Needed: the hard core of a gripper's cable outlet, 1,500 a year. It ties a soft moulded cone to the housing and sets which way the cable points. Zero is the housing's outer face, on the cable axis.

- Housing: a 13 mm hole through a 6.5 mm wall.
- An M3 set screw comes through the wall at right angles to the axis, 3.25 mm inside the outer face. Its tip stops 5.7 mm from the axis.
- Cable: 4.6 mm in diameter, passing right through.
- Cone, moulded over this part in TPU: 22 mm across at the housing, 17.6 at its tip, 19.5 long. It needs the stretch from 10 to 15 mm free to bond to the cable.
- The cone must neither pull off at 30 N nor turn.

Soft TPU can't be clamped by a set screw, so the core is metal: 6061 aluminium, turned from bar, with two small milled cuts.

The spigot is 12.94 mm across, 0.06 mm under its hole, and 6.5 mm long, flush with the inside of the wall. A notch 3.4 mm wide, cut to 5.7 mm from the axis, takes the M3 screw. Its floor fixes the angle and its sides stop the part from pulling out.

Outside, a flange 17 mm across and 2 mm thick seats on the housing. A 13 mm neck runs on to 10 mm and leaves the bonding length free. Its groove, 3 mm wide and 1.5 mm deep, offers the cone a 54 mm² shoulder: 30 N makes 0.6 MPa. A flat on the flange stops the cone turning.

The 4.6 mm bore is countersunk at the inner end, where the cable's cores fan out.

The part in FreeCAD (millimetres):

```python
"""Boss insert. The flange seats on the housing at z = 0. A set screw in the spigot's notch holds it and sets which way the cable points."""

import FreeCAD as App
import Part
from FreeCAD import Vector

LEAD_IN = 0.3  # chamfer at the spigot's inner end; the bore's countersink is twice as wide
CABLE_D = 4.6
INSERT_HOLE_D = 13  # passes the cable's JST GH plug, 12 across its corners
SPIGOT_D, SPIGOT_L, SPIGOT_FLAT, SPIGOT_NOTCH_W = INSERT_HOLE_D - 0.06, 6.5, 5.7, 3.4
INSERT_FLANGE_D, INSERT_FLANGE_T, INSERT_D, INSERT_L = 17, 2, 13, 10
INSERT_GROOVE_Z, INSERT_GROOVE_W, INSERT_GROOVE_D, INSERT_FLAT = 4.5, 3, 10, 7.2  # key the overmould

spigot = Part.makeCylinder(SPIGOT_D / 2, SPIGOT_L, Vector(0, 0, -SPIGOT_L))
inner_end = [e for e in spigot.Edges if abs(e.CenterOfMass.z + SPIGOT_L) < 0.001]
spigot = spigot.makeChamfer(LEAD_IN, inner_end)

flange = Part.makeCylinder(INSERT_FLANGE_D / 2, INSERT_FLANGE_T)
boss = Part.makeCylinder(INSERT_D / 2, INSERT_L)
boss = boss.multiFuse([flange, spigot]).removeSplitter()

groove = Part.makeCylinder(INSERT_D, INSERT_GROOVE_W, Vector(0, 0, INSERT_GROOVE_Z))
groove = groove.cut(Part.makeCylinder(INSERT_GROOVE_D / 2, INSERT_L))
boss = boss.cut(groove)

notch = Part.makeBox(SPIGOT_D, SPIGOT_D, SPIGOT_NOTCH_W,
                     Vector(SPIGOT_FLAT, -SPIGOT_D / 2, -SPIGOT_L / 2 - SPIGOT_NOTCH_W / 2))
boss = boss.cut(notch)

flat = Part.makeBox(INSERT_D, INSERT_D, INSERT_FLANGE_T, Vector(INSERT_FLAT, -INSERT_D / 2, 0))
boss = boss.cut(flat)

bore = Part.makeCylinder(CABLE_D / 2, SPIGOT_L + INSERT_L + 2, Vector(0, 0, -SPIGOT_L - 1))
countersink = Part.makeCone(CABLE_D / 2 + 2 * LEAD_IN, CABLE_D / 2, 2 * LEAD_IN, Vector(0, 0, -SPIGOT_L))
boss = boss.cut(bore).cut(countersink)

result = boss.removeSplitter()
Part.show(result)
```
